- Root member of a side guard that keeps people away from a swinging machine beam. The guard stands 242 mm out from a machine wall and is 880 mm high.
- Datum: the guard's lowest edge, and the wall's face.
- The wall is 15 mm thick and has M8 threads at heights 65, 415 and 815 mm.
- A rim 20 mm wide and 4 mm thick runs round the guard; its inner faces at top and bottom are 872 mm apart.
- A 2 mm sheet fills the rim, flush with one side of it, and ends at this part.
- Assume a person leaning sideways on the outer edge with 300 N.
- The guard must come off with a hexagon key.
- 120 a year, indoors.

The guard hangs on this one member, so I make it a solid flat bar, 20 x 30 x 872 mm, in S235. It is sawn to fit between the rim's two ends, drilled, and welded to rim and sheet. Its 20 mm width matches the rim, so both sides finish flush.

Three M8 holes match the wall's threads. They are counterbored 9 mm deep from the front, which sinks the heads and leaves 21 mm of bar under them. A 35 mm screw then reaches 14 mm into the 15 mm wall.

A 300 N push at 242 mm gives 73 N·m. The bar tips over its own edge, 10 mm from the screws, so they share 7.3 kN, about 2.4 kN each. That is light work for M8.

CAD program (OpenSCAD, mm):

```openscad
// Guard bar.

$fn = 96;

CLEARANCE = 9;   // M8
CAP_HEAD = 13;   // M8
GUARD_W = 20;
GUARD_H = 880;
GUARD_RIM_T = 4;
GUARD_BAR = 30;
GUARD_SCREW_Z = [65, 415, 815];
SINK = 9;
eps = 0.01;


// A screw hole along +y, its head sunk into the face at the origin.
module counterbored(sink, depth) {
    rotate([-90, 0, 0])
        translate([0, 0, -eps]) {
            cylinder(d = CLEARANCE, h = depth + 2 * eps);
            cylinder(d = CAP_HEAD + 2, h = sink + eps);
        }
}


difference() {
    translate([-GUARD_W / 2, -GUARD_BAR, GUARD_RIM_T])
        cube([GUARD_W, GUARD_BAR, GUARD_H - 2 * GUARD_RIM_T]);
    for (z = GUARD_SCREW_Z)
        translate([0, -GUARD_BAR, z])
            counterbored(SINK, GUARD_BAR);
}
```
